In an exoskeleton's sprung ankle, this part hangs on the ankle pin and carries the foot plate, which is joined to it for good.

Datum: ankle axis; x forward, y up.
- Bush, 16 mm outside, pressed in. Thrust washers of 33 mm on both sides, 7.26 mm apart; end play about 0.06 mm.
- Toe spring's plunger pushes back at y = 33, its face at x = 4. The heel spring pushes forward at y = 25, its face at x = −4.
- The ankle block's stop flanks lie at 195° and 345° from forward, within 25 mm of the axis. The foot must stop at 15° each way.
- Foot plate: 4.76 mm thick, flat against the inner face, leading down to x = 32 to 72 at y = −85.
- Load: 1,210 N upward at x = 58, y = −100, 44 mm inward.
- The same piece for both legs; 120 a year.

The part is flat, so it is laser-cut from 7.94 mm plate: eye, spring lever, stop shoulders and sloping blade in one outline. Both faces are alike, which lets one piece serve left and right.

Sideways, 1,210 N × 44 mm bends the 44 × 7.2 mm section below the eye to about 140 MPa. Beside the bush, where the eye is 8.5 mm wide, I estimate 450 MPa, to be tested. That calls for 42CrMo4 tempered to 34 HRC, with about 900 MPa of yield, and for 4 mm blends from eye to shoulders.

The shoulders stand at 210° and 330°, so they meet the block's flanks after 15° each way. The lever is 8 mm wide at the springs, with a round tip.

Welding and tempering warp the plate. The eye is therefore ground after both: its bore to 16 mm and its faces to 7.2 mm, which gives the 0.06 mm of play. Shallow grooves run along both edges of the blade.

The part in CadQuery (millimetres):

```python
"""Stirrup."""

import math
import cadquery as cq

ANKLE_R = 24
ANKLE_BUSH = (16, 10)
ANKLE_EYE = 33
EYE_T = 7.2
ANKLE_SHOULDERS, SHOULDER_R = (210, 330), 4  # directions of the stirrup's two stop faces, and their blend into the eye
STIRRUP_T = 7.94
EYE_STOCK = (STIRRUP_T - EYE_T) / 2
EYE_LOW = -ANKLE_EYE / 2 - 1
STIRRUP_SEAMS, SEAM_W, SEAM_DEPTH = (((17, -21), (72, -79)), ((-7, -38), (49, -99))), 2.6, 0.4  # along both edges of the blade
TOE_SPRING = (12.5, 33)
LEVER_HALF = 4


def polar(r, angle):
    return r * math.cos(math.radians(angle)), r * math.sin(math.radians(angle))


def outline(start, *corners):
    """A closed profile from a sharp start (x, y) through corners (x, y) or (x, y, radius)."""
    points = [cq.Vector(*c[:2]) for c in (start, *corners)]
    profile = cq.Workplane("XY").moveTo(*start)
    for k, corner in enumerate(corners, 1):
        p, r = points[k], corner[2] if len(corner) > 2 else 0
        if not r:
            profile = profile.lineTo(p.x, p.y)
            continue
        a, b = (points[k - 1] - p).normalized(), (points[(k + 1) % len(points)] - p).normalized()
        half = a.getAngle(b) / 2
        first, last = p + a * (r / math.tan(half)), p + b * (r / math.tan(half))
        middle = p + (a + b).normalized() * (r / math.sin(half) - r)
        profile = profile.lineTo(first.x, first.y).threePointArc((middle.x, middle.y), (last.x, last.y))
    return profile.close()


def slot(a, b, width, low, depth):
    """A slot-shaped tool with its end arcs centred on a and b."""
    dx, dy = b[0] - a[0], b[1] - a[1]
    return (
        cq.Workplane("XY", origin=((a[0] + b[0]) / 2, (a[1] + b[1]) / 2, low))
        .slot2D(math.hypot(dx, dy) + width, width, math.degrees(math.atan2(dy, dx)))
        .extrude(depth)
    )


def stirrup_blank():
    """An eye on the ankle pin, the lever between the springs above it, two stop shoulders and the sloping blade below."""
    (rear, front), tip = ANKLE_SHOULDERS, TOE_SPRING[1] + LEVER_HALF
    blade = outline(
        (0, 0),
        polar(ANKLE_R + 0.5, front),
        (81, -75, 1),
        (47, -106, 1),
        (-18, -35, 1),
        (-11, -28, 2),
        (-15, -22, 1),
        polar(ANKLE_R + 0.5, rear),
    ).extrude(STIRRUP_T)
    lever = (
        cq.Workplane("XY")
        .moveTo(-7, 0)
        .lineTo(7, 0)
        .lineTo(LEVER_HALF, 19)
        .lineTo(LEVER_HALF, tip - LEVER_HALF)
        .threePointArc((0, tip), (-LEVER_HALF, tip - LEVER_HALF))
        .lineTo(-LEVER_HALF, 19)
        .close()
        .extrude(STIRRUP_T)
    )
    blank = cq.Workplane("XY").circle(ANKLE_EYE / 2).extrude(STIRRUP_T).union(blade).union(lever)

    for way, radius in ((1, 0.8), (-1, SHOULDER_R)):
        blank = (
            blank.edges("|Z")
            .filter(
                lambda e: abs(math.hypot(e.Center().x, e.Center().y) - ANKLE_EYE / 2) < 0.01
                and way * e.Center().y > 1
            )
            .fillet(radius)
        )
    return blank


stirrup = stirrup_blank()

for low in (0, STIRRUP_T - SEAM_DEPTH):
    for a, b in STIRRUP_SEAMS:
        stirrup = stirrup.cut(slot(a, b, SEAM_W, low, SEAM_DEPTH))

# thrust faces, ground after the tempering
for low in (0, STIRRUP_T - EYE_STOCK):
    stirrup = stirrup.cut(
        cq.Workplane("XY", origin=(0, EYE_LOW, low)).box(80, 40 - EYE_LOW, EYE_STOCK, centered=(True, False, False))
    )

stirrup = stirrup.cut(cq.Workplane("XY").circle(ANKLE_BUSH[0] / 2).extrude(STIRRUP_T))

result = stirrup
```
